A servo motor hangs, shaft up, beneath a robot's shoulder reducer. This piece joins it to the fixed flange above. Datum: the flange's underside and the joint's axis.

- Flange: 63 mm H7 bore, 18 mm deep, open to the reducer's grease. Four M4 threads, 11.5 mm deep, at 37.5 mm radius, 67.5° and 112.5° from the front on each side.
- Surrounding recess: 85 mm across.
- Motor: with a shaft seal of its own; 60 mm square, sides facing front and back; 50 mm pilot, 3 mm high; four 5.5 mm holes on a 70 mm circle at 45°. Its face lies 10 mm below the datum. Peak torque 3.8 N m.
- The shaft must run true to the flange's bore.
- Motor, adapter and a 62.1 mm wave generator on the shaft come out downward as one, with only the four M4 screws undone.
- No grease may pass.

Running true is the main demand, so the spigot that enters the flange and the bore that takes the motor's pilot are cut in one chucking. That makes it a lathe part, in 6061-T6. The spigot is a g6 fit in the 63 mm bore and 9 mm long; the pilot bore is 50 mm H7.

The plate is 84 mm across, which leaves 0.5 mm all round in the recess. It is 10 mm thick, as the motor's position asks, and that gives its M5 screws a full thread. The four M4 holes lie beside the motor: at 34.6 mm from the centre line their 7 mm heads clear its side by 1.1 mm. So the motor stays screwed to the adapter while both come down.

Grease has two ways past this piece, and each gets an O-ring. One groove runs round the spigot, 2 mm wide. The other is a step round the motor's pilot, 1.15 mm deep.

CAD program (build123d, mm):

```python
"""Motor adapter. Heights count from the robot's floor: the flange's underside lies at z = 189. The joint's axis is z, and x points to the front."""

import math
from typing import NamedTuple
from build123d import *

def slope(degrees):
    return math.tan(math.radians(degrees))


def polar(r, degrees, x=0, y=0):
    return x + r * math.cos(math.radians(degrees)), y + r * math.sin(math.radians(degrees))


def bolt_circle(d, count, start=0, x=0):
    return [polar(d / 2, start + 360 * k / count, x) for k in range(count)]


def both_sides(*points):
    return [(x, side * y) for x, y in points for side in ((1, -1) if y else (1,))]


def level(z, points):
    return [(x, y, z) for x, y in points]


class Holes(NamedTuple):
    """Like holes: their mouths, the way out of the metal, diameter and depth. Kinds: drill, tap, ream, flat (a counterbore), sink."""
    at: list
    out: tuple
    d: float
    depth: float
    kind: str = "drill"
    through: bool = False


class Motor(NamedTuple):
    """Catalogue sizes of a flange servo motor."""
    square: float
    length: float
    flange_t: float
    pilot_d: float
    pilot_h: float
    circle: float
    screw: int
    shaft_d: float
    shaft_l: float
    shoulder: float
    key: int


UP = (0, 0, 1)
DOWN = (0, 0, -1)
PITCH = {2.5: 0.45, 3: 0.5, 4: 0.7, 5: 0.8, 6: 1, 8: 1.25}
CLEAR = {2.5: 2.9, 3: 3.4, 4: 4.5, 5: 5.5, 6: 6.6, 8: 9}
SINK_D = 6.8  # for ISO 10642 M3
LEAD_IN = 0.5
SEAL_GROOVE = 1.15
SEAL_GROOVE_W = 2
SEAL_LEAD_IN = 0.3
MOTOR_400W = Motor(60, 112, 7, 50, 3, 70, 5, 14, 30, 8, 5)
MOTOR_SEAL_D = MOTOR_400W.pilot_d + 2 * SEAL_GROOVE_W
MOTOR_GAP = 18
A1_FACE = 207
ADAPTER_D = 84
ADAPTER_T = 10
ADAPTER_SPIGOT_H = 9
ADAPTER_PLAY = 0.01
FLANGE_BORE = 63
ADAPTER_SPIGOT_D = FLANGE_BORE - ADAPTER_PLAY  # g6 in H7: it keeps the motor's shaft in line with the circular spline
FLANGE_UNDER = A1_FACE - MOTOR_GAP
A1_MOTOR_Z, ADAPTER_SEAL_Z = FLANGE_UNDER - ADAPTER_T, FLANGE_UNDER + ADAPTER_SPIGOT_H / 2
ADAPTER_SCREWS = both_sides(polar(37.5, 67.5), polar(37.5, 112.5))  # beside the motor, between the screws that hold the reducer to the flange
ADAPTER_HOLES = Holes(level(A1_MOTOR_Z, ADAPTER_SCREWS), DOWN, CLEAR[4], ADAPTER_T, through=True)
ADAPTER_MOTOR_TAPS = Holes(level(A1_MOTOR_Z, bolt_circle(MOTOR_400W.circle, 4, 45)), DOWN, 5, ADAPTER_T, "tap", True)


def section(*points, x=0, y=0):
    """Half a section through an upright axis, from (radius, height) points."""
    return Face(Wire.make_polygon([(x + r, y, z) for r, z in points]))


def turn(*points, x=0, y=0, mode=Mode.ADD):
    revolve(section(*points, x=x, y=y), Axis((x, y, 0), UP), mode=mode)


def drill(*sets):
    """Cuts sets of holes. A blind thread has its tap drill three pitches deeper."""
    for holes in sets:
        r, depth = holes.d / 2, holes.depth
        above = 1 if holes.through else 0
        profile = [(0, above), (r, above), (r, -depth - above), (0, -depth - above)]
        if holes.kind == "sink":
            profile[1:2] = [(SINK_D / 2, above), (SINK_D / 2, 0), (r, r - SINK_D / 2)]
        elif holes.kind == "tap" and not holes.through:
            core, end = r - PITCH[holes.d] / 2, depth + 3 * PITCH[holes.d]
            profile[3:] = [(core, -depth), (core, -end), (0, -end - core * slope(20))]
        elif holes.kind == "ream" and not holes.through:
            profile[3:] = [(r - 0.1, -depth), (r - 0.1, -depth - 1), (0, -depth - 1 - r * slope(20))]
        tool = Solid.revolve(section(*profile), 360, Axis.Z)
        add([place * tool for place in seats(holes)], mode=Mode.SUBTRACT)


def seats(holes, above=0):
    """Where the screws of these holes bear, so far above their mouths."""
    return [Location(Plane(Vector(p) + Vector(holes.out) * above, z_dir=holes.out)) for p in holes.at]


def adapter_profile():
    r, c, spigot, end = ADAPTER_D / 2, LEAD_IN, ADAPTER_SPIGOT_D / 2, FLANGE_UNDER + ADAPTER_SPIGOT_H
    motor, groove = MOTOR_400W.pilot_d / 2, A1_MOTOR_Z + SEAL_GROOVE
    return [(MOTOR_SEAL_D / 2, A1_MOTOR_Z), (r - c, A1_MOTOR_Z), (r, A1_MOTOR_Z + c), (r, FLANGE_UNDER - c), (r - c, FLANGE_UNDER), (spigot, FLANGE_UNDER), (spigot, end - c), (spigot - c, end),
            (motor, end), (motor, groove + SEAL_LEAD_IN), (motor + SEAL_LEAD_IN, groove), (MOTOR_SEAL_D / 2, groove)]


ADAPTER_GROOVE_D, ADAPTER_GROOVE_Z = FLANGE_BORE - 2 * SEAL_GROOVE, (ADAPTER_SEAL_Z - SEAL_GROOVE_W / 2, ADAPTER_SEAL_Z + SEAL_GROOVE_W / 2)

r, (z0, z1) = ADAPTER_GROOVE_D / 2, ADAPTER_GROOVE_Z
with BuildPart() as adapter:
    revolve(section(*adapter_profile()), Axis.Z)
    turn((r, z0), (r + 2, z0), (r + 2, z1), (r, z1), mode=Mode.SUBTRACT)
    drill(ADAPTER_HOLES, ADAPTER_MOTOR_TAPS)

result = adapter.part
```
